- Turns a robot's head and lets its cables through; 20 a year.
- Datum: top face of the upper bearing; z up.
- Two 6805 bearings, 25 mm bore, 7 mm wide; outer faces at z = 0 and -64. A 25 mm circlip goes under the lower one.
- Below: a servo horn, 20 mm across and 3 mm thick, top at z = -106.5. On it lies a key 10 mm wide, 24 mm long and 5 mm high. The servo may carry torque only, 2 N m at stall.
- Cables: a 9 mm bundle, with plugs up to 11 x 15.5 mm across, enters from the side between z = -101 and -67. A printed liner, tied to the tube there, keeps the cables off the metal's edges.
- Above: a yoke at z = 7 with four M3 screws on a 26 mm square.
- A 4 mm stop pin, 23 mm from the axis, reaches down to z = -3 and takes 6 N m.
- The head adds 100 N down and 6 N m of tilt.

Cables and servo both want the shaft's lower end. The servo gets the end, and the cables get a window 18 mm wide and 24 mm high above it. The bore is 20 mm, which passes the largest plug.

The shaft is turned from aluminium bar, 116.5 mm long. Journals, shoulder and circlip groove are cut in one chucking. The journals are 12 µm under 25 mm to slide into the bearings; elsewhere the tube is 24.9 mm.

The horn centres in a 20.2 mm recess. A 10.05 mm cross slot takes the key and leaves 1.5 mm above it, so the servo is never pushed along its axis. At 2 N m the key presses with about 100 N on each side.

The wide window would leave sharp edges where its sides run out of the tube, so they are chamfered. The 56 mm flange is 6 mm thick, tapped for the yoke and bored for a pressed stop pin.

CAD program (build123d, mm):

```python
"""Pan shaft. It is drawn from its lower end, z = 0, which lies 109.5 below the upper bearing's top face.

PLATE_Z, HOUSING_TOP and WINDOW_Z are heights above the floor that the robot stands on.
"""

from build123d import *

PLATE_Z = 290
PLATE_T = 5
BEARING_6805 = (25, 37, 7, 28.8)
HOUSING_TOP = 357
SPIGOT_H = 2
LEAD_IN = 0.5  # chamfer on turned ends and seats
TIGHT = 0.02
JOURNAL_UNDER = 0.012  # the journals slide into their bearings (g6)
SHAFT_BORE, SHAFT_FLANGE_D, SHAFT_FLANGE_T, SHOULDER_D, SHOULDER_H, SHAFT_FREE_D = 20, 56, 6, 28, 1, 24.9
CLIP_GROOVE_D = 23.9
CLIP_GROOVE_W = 1.3
STOP_R = 23
STOP_PIN_D = 4
WINDOW_Z, WINDOW_W, WINDOW_L, WINDOW_R = 275, 18, 24, 5  # the cables enter the shaft by a window above the servo
BEVEL_X, BEVEL_L, BEVEL_R = 7, 13, 1  # the chamfer that blunts the window's sides starts this far from the axis
KEY_W = 10
KEY_T = 5
KEY_PLAY = 0.05
HORN_PLAY = 0.2
END_PLAY = 1.5  # over horn and key, so that the servo never bears on the shaft
PILLAR_L = 50
SHELF_T = 4
SERVO_EAR_T = 2.5
HORN_D = 20
HORN_T = 3
HORN_TOP = 17
YOKE_PITCH = 26
UP, DOWN = (Align.CENTER, Align.CENTER, Align.MIN), (Align.CENTER, Align.CENTER, Align.MAX)
SIDES = (1, -1)


def grid(dx, dy):
    return [(sx * dx / 2, sy * dy / 2) for sx in SIDES for sy in SIDES]


PLATE_TOP = PLATE_Z + PLATE_T
HOUSING_FOOT = PLATE_TOP - SPIGOT_H
SHAFT_TOP = HOUSING_TOP + SHOULDER_H + SHAFT_FLANGE_T
SHELF_TOP = PLATE_Z - PILLAR_L
PAN_SERVO_Z = SHELF_TOP - SHELF_T - SERVO_EAR_T
SHAFT_END = PAN_SERVO_Z + HORN_TOP - HORN_T
KEY_SLOT_DEEP = HORN_T + KEY_T + END_PLAY


def shaft_steps():
    """Diameter and upper end of each step, from the shaft's lower end."""
    journal, width = BEARING_6805[0] - JOURNAL_UNDER, BEARING_6805[2]
    steps = [(SHAFT_FREE_D, HOUSING_FOOT - CLIP_GROOVE_W - 2), (journal, HOUSING_FOOT - CLIP_GROOVE_W), (CLIP_GROOVE_D, HOUSING_FOOT), (journal, HOUSING_FOOT + width + 1),
             (SHAFT_FREE_D, HOUSING_TOP - width - 1), (journal, HOUSING_TOP), (SHOULDER_D, HOUSING_TOP + SHOULDER_H), (SHAFT_FLANGE_D, SHAFT_TOP)]
    return [(d, z - SHAFT_END) for d, z in steps]


long, start = SHAFT_TOP - SHAFT_END, 0
with BuildPart() as shaft:
    for d, end in shaft_steps():
        with Locations((0, 0, start)):
            Cylinder(d / 2, end - start, align=UP)
        start = end
    Cylinder(SHAFT_BORE / 2, long, align=UP, mode=Mode.SUBTRACT)
    Cylinder((HORN_D + HORN_PLAY) / 2, HORN_T + END_PLAY, align=UP, mode=Mode.SUBTRACT)
    chamfer(shaft.edges().group_by(Axis.Z)[0] + shaft.edges().group_by(Axis.Z)[-1], LEAD_IN)
    with BuildSketch(Plane.XZ):  # cross slot for the key, with its lead-in
        half = (KEY_W + KEY_PLAY) / 2
        right = [(half + LEAD_IN, 0), (half, LEAD_IN), (half, KEY_SLOT_DEEP)]
        Polygon(*right, *[(-x, z) for x, z in reversed(right)], align=None)
    extrude(amount=SHAFT_BORE, both=True, mode=Mode.SUBTRACT)
    with BuildSketch(Plane.YZ):  # window for the cables
        with Locations((0, WINDOW_Z - SHAFT_END)):
            RectangleRounded(WINDOW_W, WINDOW_L, WINDOW_R)
    extrude(amount=-SHAFT_BORE, mode=Mode.SUBTRACT)
    with BuildSketch(Plane.YZ.offset(-BEVEL_X)):  # chamfer, where its sides run out of the tube
        with Locations((0, WINDOW_Z - SHAFT_END)):
            RectangleRounded(WINDOW_W, BEVEL_L, BEVEL_R)
    extrude(amount=SHAFT_FREE_D / 2 - BEVEL_X, dir=(-1, 0, 0), taper=-45, mode=Mode.SUBTRACT)
    with Locations((0, 0, long)):
        with Locations(*grid(YOKE_PITCH, YOKE_PITCH)):
            Cylinder(1.5, SHAFT_FLANGE_T, align=DOWN, mode=Mode.SUBTRACT)  # M3
        with Locations((0, STOP_R)):
            Cylinder((STOP_PIN_D - TIGHT) / 2, SHAFT_FLANGE_T, align=DOWN, mode=Mode.SUBTRACT)

result = shaft.part
```
